- Deck inside a table robot's base. Datum: neck axis, underside z = 0, y rearward.
- Rests on M3 bosses at (±84, −31), (±66, 31), (±58, 83).
- Two drive brackets hang below: M3 at x = ±50 and ±64, y = 49 and 65.
- The neck's feet stand on top, x = ±75 to ±96, y = ±19, with M4 at (±89, ±12). Worst case: 160 N down at each front hole, 105 N up at each rear one.
- Circuit board 100 × 100 mm, underside at z = 8, M3 at (±34, −38) and (±34, 30).
- Cable grommets for 20 mm holes in 2 mm sheet at (±22, 53).
- Rear sockets face y = 78 at z = 22: switch 19.2 × 13 mm at x = −17 (panel 0.8 to 2.5 mm), M8 at x = 3, M12 at x = 21.
- Wheel housings start at x = ±75.5, between y = 29 and 85.
- 100 a year.

Deck and socket panel can be one sheet with a single bend. Aluminium 5052-H32 bends well, and 2 mm suits both the grommets and the snap-in switch.

The front is 194 mm wide to carry the neck's feet. Behind them the sides step in to x = ±74, 1.5 mm clear of the wheel housings. Two horns run back to y = 90 beside the panel and reach the rear bosses.

The front neck holes lie about 20 mm from the nearest boss. Taking a 40 mm strip less the screw's hole as a cantilever, 160 × 20 / (36.6 × 2² / 6) = 131 MPa, below the sheet's yield of about 190 MPa; a test has to confirm it.

The panel is 70 mm wide and rises to z = 38. Its inside bend radius is 2 mm, and notches 3 mm wide free the ends of the bend. The board's four holes are 4.2 mm, for press-in standoffs; the other screw holes clear M3 and M4. A 54 mm square opening lies under the board.

The model, in CadQuery:

```python
"""Chassis plate."""

import cadquery as cq

M3_CLEAR = 3.4
M4_CLEAR = 4.5
CLINCH_M3 = 4.2
FLANGE_CORNER = 3
ROCKER_SWITCH_CUT_L = 19.2  # cut-out length
ROCKER_SWITCH_CUT_W = 13  # cut-out width
RUBBER_GROMMET_HOLE = 20  # hole in the panel
AXLE_Y = 57
MOTOR_X = 75
CHASSIS_Z, CHASSIS_T, CHASSIS_FRONT, CHASSIS_SIDE, CHASSIS_WING = 56, 2, -60, 74, 97
PORT_Y, PORT_W, PORT_TOP, PORT_Z = 78, 70, 94, 78
SWITCH_X, JACK_X, SERVICE_X = -17, 3, 21
SWITCH_CUT, JACK_D, SERVICE_D = (ROCKER_SWITCH_CUT_L + 0.2, ROCKER_SWITCH_CUT_W), 8, 12  # cut-outs of the rocker, a 5.5 x 2.1 jack and a round USB-C socket
GROMMET_X, GROMMET_Y = 22, 53
BOARD_W = 100
BOARD_Y = -4
BOARD_HOLES = 68
BRIDGE_FOOT_W = 38
SIDES = (1, -1)  # left, right


def paired(*points):
    return [(side * x, y) for x, y in points for side in SIDES]


def grid(w, h, x=0, y=0):
    return paired((w / 2, y - h / 2), (w / 2, y + h / 2)) if not x else [(x + u, v) for u, v in grid(w, h, 0, y)]


CHASSIS_SCREWS = paired((84, -31), (66, 31), (58, 83))
GROMMETS = paired((GROMMET_X, GROMMET_Y))
BRACKET_HOLES = grid(14, 16, -18)  # from the motor's face
BRACKET_SCREWS = [(side * (MOTOR_X + x), AXLE_Y + y) for side in SIDES for x, y in BRACKET_HOLES]
BOARD_SCREWS = grid(BOARD_HOLES, BOARD_HOLES, 0, BOARD_Y)
BRIDGE_SCREWS = grid(178, 24)


def angle_section(leg, rise, thickness):
    """A flat leg along -x and an upright one, bent with an inside radius of one thickness; the outer corner is the origin."""
    bend = 2 * thickness
    return (
        cq.Workplane("YZ", origin=(0, PORT_Y, 0))
        .moveTo(-leg, 0)
        .lineTo(-bend, 0)
        .tangentArcPoint((0, bend), relative=False)
        .lineTo(0, rise)
        .lineTo(-thickness, rise)
        .lineTo(-thickness, bend)
        .tangentArcPoint((-bend, thickness), relative=False)
        .lineTo(-leg, thickness)
        .close()
    )


def chassis_deck():
    """The flat of the chassis, up to where the port panel bends up."""
    root, relief, horn = PORT_Y - 2 * CHASSIS_T, PORT_W / 2 + 3, 90
    half = [(PORT_W / 2, root), (PORT_W / 2, root - 3), (relief, root - 3), (50, horn), (CHASSIS_SIDE, horn), (CHASSIS_SIDE, BRIDGE_FOOT_W / 2),
            (CHASSIS_WING, BRIDGE_FOOT_W / 2), (CHASSIS_WING, -40), (BOARD_W / 2, CHASSIS_FRONT)]
    window = (
        cq.Workplane("XY", origin=(0, BOARD_Y, 0))
        .rect(54, 54)
        .extrude(CHASSIS_T)
        .edges("|Z")
        .fillet(8)
    )
    deck = (
        cq.Workplane("XY")
        .polyline(half[::-1] + [(-x, y) for x, y in half])
        .close()
        .extrude(CHASSIS_T)
        .edges("|Z")
        .filter(lambda e: abs(e.Center().x) > relief + 1)
        .fillet(4)
        .edges("|Z")
        .filter(lambda e: abs(e.Center().y - root + 3) < 0.01)
        .fillet(1)
        .cut(window)
    )
    for points, d in ((CHASSIS_SCREWS + BRACKET_SCREWS, M3_CLEAR), (BOARD_SCREWS, CLINCH_M3), (BRIDGE_SCREWS, M4_CLEAR), (GROMMETS, RUBBER_GROMMET_HOLE)):
        holes = cq.Workplane("XY").pushPoints(points).circle(d / 2).extrude(CHASSIS_T)
        deck = deck.cut(holes)
    return deck


def port_cutouts():
    return (
        cq.Workplane("XZ", origin=(0, PORT_Y, PORT_Z - CHASSIS_Z))
        .moveTo(SWITCH_X, 0)
        .rect(*SWITCH_CUT)
        .moveTo(JACK_X, 0)
        .circle(JACK_D / 2 + 0.1)
        .moveTo(SERVICE_X, 0)
        .circle(SERVICE_D / 2 + 0.1)
        .extrude(CHASSIS_T)
    )


port_panel = (
    angle_section(3 * CHASSIS_T, PORT_TOP - CHASSIS_Z, CHASSIS_T)
    .extrude(PORT_W / 2, both=True)
    .edges("|Y and >Z")
    .fillet(FLANGE_CORNER)
)

result = chassis_deck().union(port_panel).cut(port_cutouts())
```
